Three of these are the teeth in a toy tank's nose, and a fourth dresses its roof.

- Each stands on a single stud, 4.82 mm across and 1.7 mm high, in the middle of a flat face.
- On the roof the next stud is 8 mm away and carries a plate 7.8 mm square; both must fit side by side.
- One side should be low and the opposite side high, so that it reads as a tooth from the front and as a wedge from the side.
- A child pushes it on and pulls it off by hand, at about 6 N.
- It is at the front and meets furniture and fingers, so no thin or sharp edge.
- 200,000 a year, in two colours.

The neighbour on the roof limits the foot to one 8 mm cell, so I make it 7.8 mm square. The top rises at 31°, from a toe 1.8 mm high to 6.2 mm, and ends in a narrow flat. The toe stays blunt for fingers, and the top edge is not a knife.

The seat below is a rounded square, 4.8 mm across the flats and 1.8 mm deep. It touches the stud only along the middle of each flat, 0.02 mm tight, which gives a light, even grip. Where the seat comes nearest the slope there is still about 0.8 mm of skin.

ABS takes the knocks and the colours. The part is injection moulded with a parting at its underside: the core forms the seat, the cavity forms everything else, and 1° of draft on the sides lets it go without slides.

The part in CadQuery (millimetres):

```python
"""Slope 1x1."""

import cadquery as cq

PITCH = 8
HALF = PITCH / 2
SEAM = 0.1  # each element stays this far inside its grid cell
THICK = PITCH - 2 * SEAM  # the foot, from the low side to the high one
HOLE = 4.8
STUD_HIGH = 1.7
SEAT_CORNER = 2.1  # a seat is a rounded square that touches its stud only along the middle of each flat, and holds it with about 6 N
DRAFT = 1
SLOPE_TOE, SLOPE_HIGH = 1.8, 6.2


def stud_socket(deep):
    """A seat for a stud, from z = 0 up."""
    return cq.Workplane("XY").rect(HOLE, HOLE).extrude(deep).edges("|Z").fillet(SEAT_CORNER)


wide = 1

body = cq.Workplane("XY").rect(THICK, wide * PITCH - 2 * SEAM).extrude(SLOPE_HIGH, taper=DRAFT)
slope = (
    cq.Workplane("XZ")
    .polyline([(-HALF, SLOPE_TOE), (HALF - 0.7, SLOPE_HIGH), (-HALF, SLOPE_HIGH)])
    .close()
    .extrude(wide * HALF, both=True)
)

result = body.cut(slope).cut(stud_socket(STUD_HIGH + SEAM))
```
